This is the outer shell of a vacuum oven's door, 400 a year. It carries panes, hinges and latch, but no vacuum load. Datum: the chamber's axis at the door's front face, seen from the front; sizes in mm.

- Outer pane: 364 x 240, in front, M4 screws at ±110 across, ±103 up. The view must be at least 250 x 150.
- Inner glass: its rear face lies 41 back and can move 2 further. With its frame it is 358 wide and 390 high, and enters from behind. Four spring rods stand on the shell's inside at ±130, ±184, and push with 144 N together.
- Hinges: on the right edge, 210 out, centred 150.85 up and 129.15 down; M5 screws 74 apart, 32 back.
- Latch: on the left edge, 210 out; M5 screws 91.5 up and 28.5 down, 33 back.
- Stile: a 24 wide strip of 1.5 sheet, welded inside the right edge from 183 to 207 out; it ties that edge to top and bottom, against sag.

There is room 226 up and 205 down. The door weighs 10 kg. The inner glass reaches 200 °C, so air must rise between the panes.

Without the vacuum's load, the shell only has to hold 10 kg and 144 N of spring force. A folded tray of 1.5 mm DC01 does that, with the stile to tie its open corners on the hinge side. Laser and brake need no tool for 400 a year, and powder coat protects the steel.

It is 420 wide, to meet hinges and latch, and 424 high, which leaves 3 mm above and 4 mm below. Its depth of 43 hides the inner glass even at the end of its travel.

The side flanges end in 10 mm lips that stiffen the edges. The 400 mm between them, less 17 mm for the stile, lets the glass and its frame in.

The window is 290 x 180, and the outer pane laps it by 37 mm at the sides and 30 mm above and below. Top and bottom each have 30 slots of 28 x 4 mm, so air can rise between the panes.

In 1.5 mm sheet an M5 screw would find less than two threads. The holes are therefore sized for press-in nuts: 5.4 mm for the pane's four, 6.4 mm for the six of hinges and latch.

The part in CadQuery (millimetres):

```python
"""Door tray. The origin is the middle of its front face, 11 above the chamber's axis; seen from the front, x points left, y up and z back."""

import cadquery as cq

SHEET = 1.5  # sheet gauge; each is bent at an inside radius of its thickness
VENT_W = 4
VENT_PITCH = 12
CHAMBER_Z = 225  # its axis
DOOR_X0, DOOR_X1, DOOR_H, DOOR_Z = 399, 442, 424, 236
DOOR_W = 420
DOOR_LIP = 10
DOOR_VENTS, DOOR_VENT_L = 30, 28
WINDOW_W, WINDOW_H, WINDOW_R = 290, 180, 15
PANE_PITCH = (220, 206)
HINGE_X, HINGE_PITCH = 410, 280
LUG_H = 18
FORK_GAP = 20.3
LEAF_PITCH = 74
BUSH_T = 1
LEAF_DROP = FORK_GAP / 2 - LUG_H / 2 - BUSH_T  # the door's weight lies on the upper bush
PIVOT_X = 424
PIVOT_Z = 222
LATCH_FIXINGS = [(-15, -25.5), (-15, 94.5)]
CLINCH = {4: 5.4, 5: 6.4}  # clinch nuts: hole

BOTH = (-1, 1)
LEAF_NUTS = [(s * HINGE_PITCH / 2 - LEAF_DROP + i * LEAF_PITCH / 2, DOOR_X1 - HINGE_X) for s in BOTH for i in BOTH]
LATCH_NUTS = [(PIVOT_Z + y - DOOR_Z, DOOR_X1 - PIVOT_X - x) for x, y in LATCH_FIXINGS]


def flange(span, high, t, wide=0, lip=0):
    """A flange folded up along the y axis, its outer face on x = 0; above the bend it may be wider, or turn in as a lip."""
    section = (
        cq.Workplane("XZ")
        .moveTo(-3 * t, 0)
        .lineTo(-2 * t, 0)
        .tangentArcPoint((0, 2 * t), relative=False)
    )
    if lip:
        section = (
            section.lineTo(0, high - 2 * t)
            .tangentArcPoint((-2 * t, high), relative=False)
            .lineTo(-lip, high)
            .lineTo(-lip, high - t)
            .lineTo(-2 * t, high - t)
            .tangentArcPoint((-t, high - 2 * t), relative=False)
        )
    else:
        section = section.lineTo(0, high).lineTo(-t, high)
    fold = (
        section.lineTo(-t, 2 * t)
        .tangentArcPoint((-2 * t, t), relative=False)
        .lineTo(-3 * t, t)
        .close()
        .extrude(span / 2, both=True)
    )
    if wide:
        fold = fold.union(
            cq.Workplane("XY", origin=(-t / 2, 0, 2 * t))
            .box(t, wide, high - 2 * t, centered=(True, True, False))
        )
    return fold


deep = DOOR_X1 - DOOR_X0
flat_w, flat_h = DOOR_W - 4 * SHEET, DOOR_H - 4 * SHEET
side = flange(flat_h, deep, SHEET, lip=DOOR_LIP).translate((DOOR_W / 2, 0, 0))
end = flange(flat_w, deep, SHEET, wide=DOOR_W).translate((DOOR_H / 2, 0, 0))

# the brake leaves the corners open
door = (
    cq.Workplane("XY")
    .box(flat_w, flat_h, SHEET, centered=(True, True, False))
    .union(side)
    .union(end.rotate((0, 0, 0), (0, 0, 1), 90))
    .union(side.rotate((0, 0, 0), (0, 0, 1), 180))
    .union(end.rotate((0, 0, 0), (0, 0, 1), 270))
)

window = (
    cq.Workplane("XY", origin=(0, CHAMBER_Z - DOOR_Z, 0))
    .box(WINDOW_W, WINDOW_H, SHEET, centered=(True, True, False))
    .edges("|Z")
    .fillet(WINDOW_R)
)
door = door.cut(window)

# air rises between the panes through slots in both flanges
vents = (
    cq.Workplane("XZ", origin=(0, 0, deep - 5 - DOOR_VENT_L / 2))
    .rarray(VENT_PITCH, 1, DOOR_VENTS, 1)
    .slot2D(DOOR_VENT_L, VENT_W, 90)
    .extrude(DOOR_H, both=True)
)
door = door.cut(vents)

pane_holes = (
    cq.Workplane("XY", origin=(0, CHAMBER_Z - DOOR_Z, 0))
    .rarray(*PANE_PITCH, 2, 2)
    .circle(CLINCH[4] / 2)
    .extrude(SHEET)
)
leaf_holes = (
    cq.Workplane("YZ", origin=(-DOOR_W / 2, 0, 0))
    .pushPoints(LEAF_NUTS)
    .circle(CLINCH[5] / 2)
    .extrude(SHEET)
)
latch_holes = (
    cq.Workplane("YZ", origin=(DOOR_W / 2, 0, 0))
    .pushPoints(LATCH_NUTS)
    .circle(CLINCH[5] / 2)
    .extrude(-SHEET)
)
door = door.cut(pane_holes).cut(leaf_holes).cut(latch_holes)

result = door
```
